Two coloured lamps on a circuit board must shine out of a toy robot's chest, through clear building bricks that a child presses on over them. One part per lamp brings the light out and carries those bricks. Take the cover's outer face as zero. The cover is 1.3 mm thick with a round hole of 4.8 mm, and the board's face lies 5.2 mm below zero, with the lamp in line with the hole; a strip 2.5 mm wide across the lamp must stay free. The clear brick has a round socket of 4.85 mm and expects a stud 1.7 mm high. Pushing bricks on must not load the lamp, and pulling them off must not draw the part out. The part goes in from inside before the cover is closed. 120,000 a year.

Pushing and pulling need two different stops. The part is moulded in clear polycarbonate, so the stud itself passes the light.

A round stud of 4.88 mm is pressed through the 4.8 mm hole and stands 1.7 mm proud, where it grips the 4.85 mm socket lightly. Behind the cover sits a square flange, 4.88 mm wide and 1 mm thick. Its corners reach about 1 mm beyond the round hole, so a brick that is pulled off cannot take the part with it.

Against pushing, two legs run down from the flange and end 0.2 mm above the board. They are 1 mm thick with 2.9 mm between them, so they land on both sides of the lamp and leave it free. The mould parts under the flange.

The part in CadQuery (millimetres):

```python
"""Light guide. A clear stud, caught between the control module's front and the board, on which it stands astride its lamp."""

import cadquery as cq

PLATE = 3.2  # one level
PLAY = 0.1  # each side of a brick stands back from the grid
STUD_D = 4.88
STUD_H = 1.7
RIB = 1
HOLE_D = 4.88
SHELL = 1.3
HUB_FRONT = 2 * PLATE
BOARD = (28.6, 76.6, 1.2)

flange = cq.Workplane("XY").workplane(offset=-SHELL - RIB).rect(HOLE_D, HOLE_D).extrude(RIB)

legs = (
    cq.Workplane("XY")
    .workplane(offset=-SHELL - RIB)
    .rarray(HOLE_D - RIB, 1, 2, 1)
    .rect(RIB, HOLE_D)
    .extrude(BOARD[2] + 2 * PLAY - HUB_FRONT + SHELL + RIB)
)

stud = cq.Workplane("XY").workplane(offset=-SHELL).circle(STUD_D / 2).extrude(SHELL + STUD_H)

result = flange.union(legs).union(stud)
```
